We need 16,000 small closures a year for the ends of a cooler's hinge bores. Each hinge pin, 10 mm thick and about 140 g, floats in a row of bores, and one of these at either end stops it from wandering out and keeps grit from getting in. The bore is 10.4 mm, in an LDPE liner of 14 mm outside diameter that ends flush with the face of a moulded ear. Round the bore's axis that face is flat out to 8 mm, then rounds away. With the pin centred, its end lies 4.7 mm below the face and wants 0.5 to 1 mm of free room. The closure is never opened in service, and must stand salt water, sun and knocks when the chest is dropped on its end.

Since it is never opened, it can be welded, and LDPE is the plastic that welds to the liner. It is injection moulded.

A spigot 4 mm long enters the bore and leaves the pin 0.7 mm of room. It measures 10.4 mm at the root and 10.3 mm at the tip, so it starts easily and ends up snug. The head is 16 mm across: it covers the 14 mm liner and its joint with the ear, and just fills the flat part of the face. At 2 mm high with a rounded edge, it gives little to catch on.

The spigot is hollow, with a wall of about 2 mm to match the head. A solid one would be a thick lump that sinks as it cools. The hollow tapers too, so the part leaves a mould that simply opens under the head.

The part in CadQuery (millimetres):

```python
"""Hinge plug."""

import cadquery as cq

HINGE_D = 10
FREE = 0.4
STOPPER_D = 16
STOPPER_H = 2
STOPPER_L = 4

r, spigot = STOPPER_D / 2, (HINGE_D + FREE) / 2

result = (
    cq.Workplane("XZ")
    .polyline([
        (0, 0),
        (spigot - 2, 0),
        (spigot - 1.9, -STOPPER_L),
        (spigot - 0.05, -STOPPER_L),
        (spigot, 0),
        (r, 0),
        (r - 0.1, STOPPER_H),
        (0, STOPPER_H),
    ])
    .close()
    .revolve(360, (0, 0, 0), (0, 1, 0))
    # inner root of the spigot
    .edges("%CIRCLE")
    .edges(cq.selectors.RadiusNthSelector(0))
    .fillet(0.5)
    # outer rim of the stopper
    .faces(">Z")
    .edges("%CIRCLE")
    .fillet(1)
)
```
